- Carries a conveyor's motor and ties the conveyor to the machine's deck.
- Datum: motor shaft; x toward the machine, y up, depth from the side rail's outer face, on which the bracket lies.
- Deck at y -28; M4 screws from below at x -15, 12 and 39, depth 4.
- Motor on the rail's side: 12 mm boss, M3 threads at x ±13.42, y 0.75 and -14.75.
- Its pulley's 26 mm flange starts at depth 7.5.
- Driven roller: 6 mm shaft at (-48, 36). Toothed belt, adjusted by ±1 mm in x.
- Rail: M4 threads at (-80, 36) and (-120, 36).
- Belt guard: M3 screws at (-68, 30) and (-68, 42).
- A drum wall crosses at x -28 to -24.5, open only above y -4.
- A carousel turns overhead: it sweeps above y -13 from x 30 on, and above y 39 from x -9 on.
- Load: 52 N belt pull at 0.6 N m stall, 12 N of conveyor at the rail's threads.
- 20 a year.

Everything lies on one plane, the rail's face, so one flat plate does it: 8 mm 6061, laser-cut, then milled from the outer face only. Eight millimetres is also enough to tap M4 into the lower edge, which makes the foot without a bend or weld. The three threads are 7.5 mm deep, and an M4 x 10 screw through the 3 mm deck fills 7 mm of that. With 8.5 mm of thread the core holes would be 10.6 mm deep, and those at x -15 and 12 would break 0.35 mm into the counterbores of the lower motor screws. At 9.6 mm, drill point included, they end 0.65 mm short of them; that leaves 1.1 mm of full bore beyond the thread, so it is cut with a bottoming tap.

The plate rises from a 66 mm foot and steps back over the drum's wall into an arm 28 mm high. With 12 N about 115 mm out, the arm sees 1.4 N m, 1.3 MPa. The belt's 52 N runs at depth 14, 10 mm off the plate's middle, and adds 0.5 N m across the 8 mm, 1.7 MPa.

The rail screws sit in slots with 2 mm of travel, which tension the toothed belt; their heads are sunk 3.2 mm. The pulley's flange would touch the plate by 0.5 mm, so a 27 mm recess, 1.5 mm deep, clears it and keeps the belt close to the gearbox. The motor screws are sunk 4.5 mm, out of the belt's way.

The part in build123d (millimetres):

```python
"""Motor bracket. From the motor's shaft, with the rail's outer face at z = 0 and depth along -z: a foot on the deck, and an arm along the rail."""

from build123d import *

PITCH = {2: 0.4, 2.5: 0.45, 3: 0.5, 4: 0.7, 5: 0.8, 6: 1}  # ISO coarse threads
CLEAR = {2: 2.4, 2.5: 2.9, 3: 3.4, 4: 4.5, 5: 5.5}  # clearance holes
HEAD_ROOM = 6
DECK_Z = 188
BELT_Z = 252
MOTOR_OFF = (48, -36)  # the belt motor's shaft from the drive roller
MOTOR_HOLES = [(x, y) for x in (-13.42, 13.42) for y in (0.75, -14.75)]  # face of a 37 mm gear motor
MOTOR_PLATE_T, MOTOR_PLATE_HALF, MOTOR_ARM_H, MOTOR_SUNK = 8, 21, 28, 4.5  # the bracket also ties the conveyor to the deck
MOTOR_RAIL_HOLES, TIE_SLIDE, TIE_ROOM, TIE_SUNK = (-32, -72), 2, 8.5, 3.2  # from the drive roller
MOTOR_FOOT_HOLES, MOTOR_FOOT_L, MOTOR_FOOT_H = (-15, 12, 39), 45, 12
GUARD_HOLES = [(-20, -6), (-20, 6)]
MOTOR_DROP = BELT_Z + MOTOR_OFF[1] - DECK_Z
PULLEY_ROOM = (27, 1.5)
HIGH = (Align.CENTER, Align.CENTER, Align.MAX)
UP = (0, 0, 1)
DOWN = (0, 0, -1)
FRONT = (0, -1, 0)


def at(x, y, z, axis=UP):
    """A place whose own z points along axis."""
    return Location(Plane((x, y, z), z_dir=axis))


def drilled(d, depth):
    Cylinder(d / 2, depth, align=HIGH, mode=Mode.SUBTRACT)


def tapped(d, depth):
    """A blind thread, with its core hole three pitches deeper."""
    drilled(d, depth)
    drilled(d - PITCH[d], depth + 3 * PITCH[d])


def holes(d, places):
    with Locations(*places):
        Circle(d / 2, mode=Mode.SUBTRACT)


def outline(points, plane=Plane.XY, corner=fillet):
    """A closed sketch through (x, y) or (x, y, radius) corners."""
    with BuildSketch(plane) as sketch:
        turn = sum(a[0] * b[1] - a[1] * b[0] for a, b in zip(points, [*points[1:], points[0]]))
        Polygon(*[p[:2] for p in (points if turn > 0 else points[::-1])], align=None)
        for p in points:
            if len(p) > 2:
                corner(sketch.vertices().sort_by_distance((*p[:2], 0))[0], p[2])
    return sketch.sketch


half, low, arm, (x, y) = MOTOR_PLATE_HALF, -MOTOR_DROP, MOTOR_ARM_H / 2, (-MOTOR_OFF[0], -MOTOR_OFF[1])
end, ties = x + MOTOR_RAIL_HOLES[1] - 10, [(x + s, y) for s in MOTOR_RAIL_HOLES]
with BuildPart() as bracket:
    with BuildSketch():
        add(outline([(-half, low), (MOTOR_FOOT_L, low), (MOTOR_FOOT_L, low + MOTOR_FOOT_H, 3), (half, low + MOTOR_FOOT_H, 6), (half, 8, 8),
                     (x + 10, y + arm, 8), (end, y + arm, 6), (end, y - arm, 6), (x - 6, y - arm, 8), (-half, 1, 6)]))
        holes(12.3, [(0, 0)])
        holes(CLEAR[3], MOTOR_HOLES)
        holes(9, [(x, y)])
        holes(3, [(x + u, y + v) for u, v in GUARD_HOLES])
        with Locations(*ties):  # slots that tension the toothed belt
            SlotCenterToCenter(TIE_SLIDE, CLEAR[4], mode=Mode.SUBTRACT)
    extrude(amount=-MOTOR_PLATE_T)
    with BuildSketch(Plane.XY.offset(-MOTOR_PLATE_T)):
        with Locations(*ties):
            SlotCenterToCenter(TIE_SLIDE, TIE_ROOM)
    extrude(amount=TIE_SUNK, mode=Mode.SUBTRACT)
    with Locations(*[at(u, v, -MOTOR_PLATE_T, DOWN) for u, v in MOTOR_HOLES]):
        drilled(HEAD_ROOM, MOTOR_SUNK)
    with Locations(at(0, 0, -MOTOR_PLATE_T, DOWN)):
        drilled(*PULLEY_ROOM)
    with Locations(*[at(u, low, -MOTOR_PLATE_T / 2, FRONT) for u in MOTOR_FOOT_HOLES]):
        tapped(4, 7.5)  # the core holes, drill point included, end 0.65 short of the lower motor screws' counterbores

result = bracket.part
```
